A parcel van's cargo box and side skirts stand on cross members that lie over its two frame rails; 1,500 of these members are needed a year. Measured from the van's middle, the rails are centred at 250 mm on each side and are 50 wide, the box's sills are centred at 606, and the plates that take the skirts begin at 650; the pads under the sills start 60 mm above the rails' tops. The worst-placed member carries 2 kN from each sill at rest and 4 kN on rough roads, outdoors in salt and spray.

The member is a beam that overhangs each rail, so bending at the rail's outer face decides it. From there to the sill is 606 - 275 = 331 mm, so 4 kN bends the member by 1.32 kN m.

I take S355 box tube, 40 wide, 60 high and 2.5 thick. It fills the height between rail and pad without packing. Its section modulus is about 7.4 cm³, so the stress is 180 MPa, half the yield strength. A closed section also resists twisting when a pad is loaded off its middle.

One straight piece, 1,300 long, crosses both rails and ends where the skirt plates begin. It needs only two square saw cuts and no holes, because pads and plates are welded on. It is powder coated with the welded frame. The powder does not reach far inside, and the skirt plates leave the lower part of each end open to drain, so salt spray would rust the bare inside. After coating, and before the skirts cover the ends, the inside is sprayed with cavity wax through those openings, with a lance that reaches the middle, 650 mm from each end.

The part in build123d (millimetres):

```python
"""Outrigger, along z from one end: the van's middle is at z = 650, and y points up."""

from build123d import *

SIDE_X = 660  # outer face of doors and skirts
SKIRT_T = 2
OUTRIGGER = (40, 60, 2.5, 5)  # its inside is sprayed with cavity wax after the frame's powder coating
SKIRT_PLATE = (48, 62, 8)


def rod(d, start, end):
    """A cylinder between two points."""
    way = Vector(end) - Vector(start)
    return Solid.make_cylinder(d / 2, way.length, Plane(start, z_dir=way))


OUTRIGGER_HALF = SIDE_X - SKIRT_T - SKIRT_PLATE[2]
section = OUTRIGGER
length = 2 * OUTRIGGER_HALF
holes = ()

w, h, wall, corner = section
with BuildPart() as piece:
    with BuildSketch():
        RectangleRounded(w, h, corner)
        if corner > wall:
            RectangleRounded(w - 2 * wall, h - 2 * wall, corner - wall, mode=Mode.SUBTRACT)
        else:
            Rectangle(w - 2 * wall, h - 2 * wall, mode=Mode.SUBTRACT)
    extrude(amount=length)
    for hole in holes:
        add(rod(*hole), mode=Mode.SUBTRACT)

result = piece.part
```
